Grippers are bolted to this rotating end piece of a picking robot. Heights count upward from the gripper face.

- Gripper side: ISO 9409-1-40-4-M6, with four M6 on a 40 circle, a 25 H7 recess and a 6 mm pin hole.
- It turns in two 6003 bearings (17 × 35 × 10), stacked from 14 to 34.
- The platform round it starts at 9, with a 29 mm hole under the bearings.
- A shaft end, 22 across, sits on the upper inner ring at 34. It has a slot 11 wide and 4.5 deep right across, and an M6 thread in its middle.
- Loads at the gripper face: 235 N sideways, 12 N m of reversing torque, 118 N of weight.
- Dealers change grippers often.
- Splashes; 200 a year.

Threads that are used at every gripper change, and a slim driving tongue, call for steel. Blackened C45 would not do, as blackening does not keep splashes from rusting the recess and the threads. I turn the flange from tempered stainless 420 and leave it bare. Stainless screws can seize in stainless threads, so the gripper's screws go in with a film of grease.

The disc is 50 mm across and 8 mm thick, which gives the M6 threads 8 mm and leaves 1 mm under the platform. The threads are open at the top, so a gripper screw that reaches more than 9 mm in presses on the platform, stops the flange from turning and leaves the gripper loose. So the disc's rim is laser-marked "M6, max. 8 mm deep", in letters 4 mm high. A 22 mm neck passes the 29 mm hole and shoulders against the lower inner ring. Above it runs the 17 mm journal.

The top is milled to a tongue 10.96 mm wide that stands 4 mm into the shaft's slot. At 12 N m its ends press with about 6 × 12,000 / (4 × 13²) = 107 MPa, which the steel and the slot's 7075-T6 bear easily. The tongue's flats start 0.5 mm below the ring's top, so the shaft end seats on the ring and not on the flange. One M6 screw from the gripper side, sunk in an 11 mm bore, draws flange, inner rings and shaft together.

The part in CadQuery (millimetres):

```python
"""Tool flange, tempered stainless 420, left bare; z points up, and z = 0 lies 29 above the gripper face."""

import cadquery as cq

SIDES = (-1, 1)
CLEARANCE = {3: 3.4, 4: 4.5, 5: 5.5, 6: 6.6, 8: 9, 10: 11, 12: 14}
LEAD_IN = 0.5
PLAY = 0.04  # comes off the tongue's width, so that it slips into the slot
BEARING_BORE = 17
BEARING_W = 10
BEARING_Z = -15
BEARING_SHOULDER_D = 22
FLANGE_D, FLANGE_T, FLANGE_FACE = 50, 8, -29  # the rim is laser-marked "M6, max. 8 mm deep"
FLANGE_CIRCLE, FLANGE_RECESS, FLANGE_PIN = 40, (25, 4), 6  # ISO 9409-1-40-4-M6
FLANGE_SCREW_Z, FLANGE_SINK_D = -16, 11
TANG_W, TANG_H, TANG_ROOM = 11, 4, 0.5

BEARING_TOP = BEARING_Z + 2 * BEARING_W
FLANGE_TOP, TANG_ROOT = BEARING_TOP + TANG_H, BEARING_TOP - TANG_ROOM
FLANGE_OUTLINE = (
    (FLANGE_D / 2 - LEAD_IN, FLANGE_FACE),
    (FLANGE_D / 2, FLANGE_FACE + LEAD_IN),
    (FLANGE_D / 2, FLANGE_FACE + FLANGE_T),
    (BEARING_SHOULDER_D / 2, FLANGE_FACE + FLANGE_T),
    (BEARING_SHOULDER_D / 2, BEARING_Z),
    (BEARING_BORE / 2, BEARING_Z),
    (BEARING_BORE / 2, FLANGE_TOP - LEAD_IN),
    (BEARING_BORE / 2 - LEAD_IN, FLANGE_TOP),
)

tongue_sides = (
    cq.Workplane("XY", origin=(0, 0, TANG_ROOT))
    .pushPoints([(0, s * (TANG_W - PLAY + BEARING_BORE) / 2) for s in SIDES])
    .rect(FLANGE_D, BEARING_BORE)
    .extrude(2 * TANG_H)
)

flange = (
    cq.Workplane("XZ")
    .polyline([(0, FLANGE_FACE), *FLANGE_OUTLINE, (0, FLANGE_TOP)])
    .close()
    .revolve(360, (0, 0, 0), (0, 1, 0))
    .cut(tongue_sides)
)

# fitted recess with its lead-in
flange = (
    flange.faces("<Z")
    .workplane(origin=(0, 0, FLANGE_FACE))
    .hole(*FLANGE_RECESS)
    .faces("<Z")
    .edges(cq.selectors.RadiusNthSelector(0))
    .chamfer(LEAD_IN)
)

flange = (
    flange.faces("<Z")
    .workplane(origin=(0, 0, FLANGE_FACE))
    .cboreHole(CLEARANCE[6], FLANGE_SINK_D, FLANGE_SCREW_Z - FLANGE_FACE)
    .faces("<Z")
    .workplane(origin=(0, 0, FLANGE_FACE))
    .polarArray(FLANGE_CIRCLE / 2, 45, 360, 4)
    .hole(6)
    .faces("<Z")
    .workplane(origin=(0, 0, FLANGE_FACE))
    .pushPoints([(FLANGE_CIRCLE / 2, 0)])
    .hole(FLANGE_PIN)
)

result = flange
```
